- Job: ties the upright column of a table-top animatronic head to its rear foot, and gives owners M4 fixing points behind that foot, to at least 60 mm behind the column.
- Datum: the column's rear face, the centreline and the rear foot's top face.
- Column: two M4 bolts, 10 mm each side of centre, 8.5 mm above the foot's top face. Nuts are on the rear side.
- Rear foot: its flange spans 24 to 40 mm behind the column. Two M4 bolts, 10 mm each side of centre, 32.7 mm behind. Heads are on top, 2.6 mm high.
- A servo case hangs 3.5 mm above the foot's top face, from 23 to 63 mm behind, over the right half.
- Load: a 10 N finger push down on the free end must not leave it bent.
- Indoors; ten a year.

The gap under the servo settles the thickness. Of 3.5 mm, the bolt head takes 2.6 mm, so the sheet can be 0.9 mm at most. I use 0.8 mm.

The end stands 67.7 mm behind the column, beyond the foot's support. A 10 N push there acts 25 mm behind the first free row of holes: 250 N mm. Three 4.3 mm holes leave 17.1 mm of the 30 mm width, a section modulus of 1.8 mm³, so the stress is about 140 MPa. Soft sheet can yield there and has nothing left for a knock. Spring strip has ample reserve.

Spring strip cracks in a tight bend, so the inside radius is 3.2 mm, four thicknesses. The bend ends 4 mm up, just below the nuts on the column.

The outline and 21 holes are laser-cut and the piece is bent once. Square corners at the free end could cut a finger that pushes there, so both are rounded to a 3 mm radius, and the cut edges are deburred. Three rows of six holes at 10 mm pitch meet the foot's bolts and leave the rest for the owner. Behind the foot, only the left row's three holes are clear of the servo. The 2.7 mm between shelf and servo takes a bolt head but not a 3.2 mm nut, so bolts in the middle and right rows must go in from above with the servo off. In every row, the first hole behind the foot, 42.7 mm behind the column, can't take a nut or head beneath: at 7 mm wide, it would catch the foot's flange by about 1 mm. With the servo on, that leaves the owner two holes, 52.7 and 62.7 mm behind the column. It is nickel-plated, then baked, because plating can embrittle hard steel.

CAD program (CadQuery, mm):

```python
"""Shelf."""

import cadquery as cq

T = 0.8  # sheet
HARD_BEND = 4
PITCH = 10
HOLE = 4.3
STRIP = 10
PLATE_W = 58
FLANGE_SLOT_AT = 8.5
LONG_HOLES = 11
COLUMN_Z = 1.5
COLUMN_ROW = [COLUMN_Z + PITCH * (k + 0.5) for k in range(LONG_HOLES)]
REAR_FOOT_X = 25
SHELF_END, SHELF_W = 68.5, 30
SHELF_CORNER_R = 3  # at the free end, where fingers push

bolt = COLUMN_ROW[6] - PLATE_W
top = bolt + STRIP / 2
end = SHELF_END - T
bend = HARD_BEND * T + T  # outside radius

shelf = (
    cq.Workplane("XZ")
    .moveTo(0, top)
    .lineTo(0, bend)
    .tangentArcPoint((bend, 0), relative=False)
    .lineTo(end, 0)
    .lineTo(end, T)
    .lineTo(bend, T)
    .tangentArcPoint((T, bend), relative=False)
    .lineTo(T, top)
    .close()
    .extrude(SHELF_W / 2, both=True)
    .edges("|Z")
    .edges(">X")
    .fillet(SHELF_CORNER_R)
)

holes = (
    cq.Workplane("XY", origin=(REAR_FOOT_X + FLANGE_SLOT_AT + PITCH / 2 - T, 0, 0))
    .rarray(PITCH, PITCH, 6, 3)
    .circle(HOLE / 2)
    .extrude(1.5 * T, both=True)
)

# its flange on the column
flange_holes = (
    cq.Workplane("YZ", origin=(0, 0, bolt))
    .rarray(PITCH, PITCH, 3, 1)
    .circle(HOLE / 2)
    .extrude(1.5 * T, both=True)
)

result = shelf.cut(holes).cut(flange_holes)
```
